This bracket joins two servos in the shoulder of a 3 kg walking robot. The first swings the arm fore and aft, the second lifts it sideways. 300 a year, used indoors.

Take the lifting axis as datum, at the middle of its servo. The first servo's horn faces outward, 24.5 mm inboard of the datum, with its centre 16 mm above it. The second servo lies between your bracket's two sides: its horn face is 21 mm from the middle at one end, and a bearing ring's face is 21 mm away at the other. Horns and ring are 22 mm across with M2 threads on a 16 mm circle, eight in a horn and four in the ring. An 8 mm pilot stands 1.5 mm out of each horn. The ring is flat and slides in after its servo; an 8 mm cap, put in from outside through your bracket, then centres it.

As the arm lifts through 170°, its parts come up to 20.2 mm inboard of the datum. Screw heads are 2 mm high. Either servo can stall at 2.5 N m.

Two parallel faces and one square to them make a U, which suits laser and brake at 300 a year. I use 5052 aluminium, black anodised.

Between the first horn's face and the swinging arm there are 4.3 mm. Screw heads take 2, so the sheet can be 2.3 at most. I take 2 mm.

The thickness is also needed. At stall the lifting torque enters through one side only and twists the 24 mm wide web between bend and horn: 3 × 2500 / (24 × 2²) = 78 MPa of shear, where this alloy yields at about 110. Sheet of 1.5 mm would see 139.

The sides are 42 mm apart inside. They slant from the web, which is centred on the first horn 16 mm up, to round ends of 11.5 mm radius on the lifting axis. All three faces have the same pattern: an 8.2 mm hole for the pilot or cap and eight 2.3 mm holes.

The model, in FreeCAD:

```python
"""Shoulder fork. The origin is the brief's datum; X points up, Y along the lifting axis, Z outboard."""

import math
import FreeCAD as App
import Part
from FreeCAD import Vector

Y = Vector(0, 1, 0)
Z = Vector(0, 0, 1)
SHOULDER_DROP = 16
M2_CLEAR = 2.3
HORN = 21
HORN_PCD = 16
PILOT_D = 8
THICK = 2
FORK_R, FORK_HALF = 11.5, 12
SHOULDER_REACH = 24.5


def discs(points, diameter):
    return [Part.makeCylinder(diameter / 2, THICK, Vector(x, y, 0)) for x, y in points]


def horn_circle(count=8, first=45):
    """The horn's M2 holes; with four, those on the diagonals or on the axes."""
    turns = [math.radians(first + 360 * k / count) for k in range(count)]
    return [(HORN_PCD / 2 * math.cos(t), HORN_PCD / 2 * math.sin(t)) for t in turns]


def horn_holes(x=0, y=0):
    """Mates with the HN07 horn: its pilot, and eight M2 on a 16 circle."""
    return discs([(x, y)], PILOT_D + 0.2) + discs([(x + u, y + v) for u, v in horn_circle()], M2_CLEAR)


def bend(start, end, out, inward, thickness, angle=90):
    """The bend that follows a flat's edge. The edge lies on the inner face; out runs on from the flat."""
    start, end = Vector(*start), Vector(*end)
    edge = Part.Face(Part.makePolygon([start, end, end - inward * thickness, start - inward * thickness, start]))
    return edge.revolve(start + inward * thickness, out.cross(inward), angle)


def tangent(point, way, centre=(0, 0)):
    """Where a line from the point touches a fork's round end."""
    u, v = point[0] - centre[0], point[1] - centre[1]
    turn = math.atan2(v, u) + way * math.acos(FORK_R / math.hypot(u, v))
    return centre[0] + FORK_R * math.cos(turn), centre[1] + FORK_R * math.sin(turn)


def fork(reach, near=-HORN, far=HORN, offset=0):
    """A U of thick sheet. Its arms carry the Y axis, their inner faces at near and far; the web lies reach inboard of it."""
    foot, top = 2 * THICK - reach, THICK - reach
    x0, x1 = offset - FORK_HALF, offset + FORK_HALF
    left, right = (x0, foot + 3), (x1, foot + 3)
    web = Part.makeBox(x1 - x0, far - near - 2 * THICK, THICK, Vector(x0, near + THICK, -reach))
    parts = []
    for root, face, out in ((near + THICK, near, -Y), (far - THICK, far + THICK, Y)):
        parts.append(bend((x0, root, top), (x1, root, top), out, Z, THICK))
        corners = [tangent(left, -1), left, (x0, foot), (x1, foot), right, tangent(right, 1)]
        points = [Vector(x, y, 0) for x, y in corners]
        edges = [Part.LineSegment(a, b).toShape() for a, b in zip(points, points[1:])]
        edges.append(Part.Arc(points[-1], Vector(0, FORK_R, 0), points[0]).toShape())
        arm = Part.Face(Part.Wire(edges)).extrude(Z * THICK).cut(horn_holes())
        # Stand the arm up in XZ, its thickness toward -Y
        arm.rotate(Vector(0, 0, 0), Vector(1, 0, 0), 90)
        arm.translate(Y * face)
        parts.append(arm)
    return web.multiFuse(parts).removeSplitter()


def pierced_fork(holes, reach, **sizes):
    return fork(reach, **sizes).cut([hole.translated(Z * -reach) for hole in holes])


result = pierced_fork(horn_holes(SHOULDER_DROP), SHOULDER_REACH, offset=SHOULDER_DROP)
Part.show(result)
```
